- Corner post at the outer end of a folding bed section on a ground robot.
- Datum: lower edge of the section's end bar. Heights are given with the section let down.
- The steel end bar, 20 mm wide and 30 mm high, is welded to its inner face from 0 to 30 mm up.
- A 1.2 mm steel side wall is welded along it. The wall's cap closes its top, 428.8 mm up.
- Two wire eyes for a cord are welded to the inner face, 47 and 390 mm up.
- With the section folded up, a 6 mm locking staple passes right through the post, 52 mm above the datum. Its direction is along the bed when the section is down.
- The cord pulls with up to 420 N along the bed, at worst all on the upper eye.
- Nothing limits it below the bar.
- Outdoors; 480 a year.

Square tube gives flat faces for the bar, the wall and the eyes, and matches the bar's 20 mm width. I use S355, 20 x 20 x 1.5 mm, sawn to 458.8 mm. The tube ends 30 mm below the bar.

A 6.6 mm hole goes through both walls for the staple, 376.8 mm from the top. It sits in the faces that bending loads most, so it decides the strength. With 420 N on the upper eye, 338 mm above the hole, the moment there is 142 Nm. The drilled section has a modulus of about 426 mm³, so the post standing alone would see 333 MPa, just under its yield of 355.

That would be too close by itself. The side wall is welded along the post and lies in the direction of the pull, so it takes most of this moment as a web.

CAD program (OpenSCAD, mm):

```openscad
// End post. Its hole takes the staple when the bed section is folded up.
//
// Origin: half-way along the tube; with the section down, +Y is up and Z runs
// along the bed. The end bar's lower edge is at Y = -199.4.

$fn = 96;

DECK_Z = 425;
RAIL_H = 30;
FRAME_Z = DECK_Z + RAIL_H;
RIVET_NUT_HEAD = 4;
LID_T = 3;
LID_Z = FRAME_Z + RIVET_NUT_HEAD;
BED_Z = LID_Z + LID_T;
WALL_TOP = 855;
THIN_T = 1.2;
GATE_H = WALL_TOP - DECK_Z;
POST = 20;
POST_T = 1.5;
POST_R = 2.5;
POST_FOOT = 30;
BUFFER_H = 5;
PIVOT_Z = BED_Z + BUFFER_H + POST / 2;
STAPLE_HOLE = 6.6;

END_POST_L = GATE_H - THIN_T + POST_FOOT;
POST_HOLE_DROP = WALL_TOP - THIN_T - PIVOT_Z;

// Holes, each reaching half its length to both sides of its point.
module holes(points, d, length = 60) {
    for (p = points)
        translate(p)
            cylinder(d = d, h = length, center = true);
}

module rounded_rectangle(width, height, r) {
    offset(r = r)
        square([width - 2 * r, height - 2 * r], center = true);
}

// A box section along Y about the origin.
module tube(width, height, wall, r, length) {
    rotate([90, 0, 0])
        linear_extrude(height = length, center = true)
            difference() {
                rounded_rectangle(width, height, r);
                rounded_rectangle(width - 2 * wall, height - 2 * wall, r - wall);
            }
}

difference() {
    tube(POST, POST, POST_T, POST_R, END_POST_L);
    holes([[0, END_POST_L / 2 - POST_HOLE_DROP, 0]], STAPLE_HOLE);
}
```
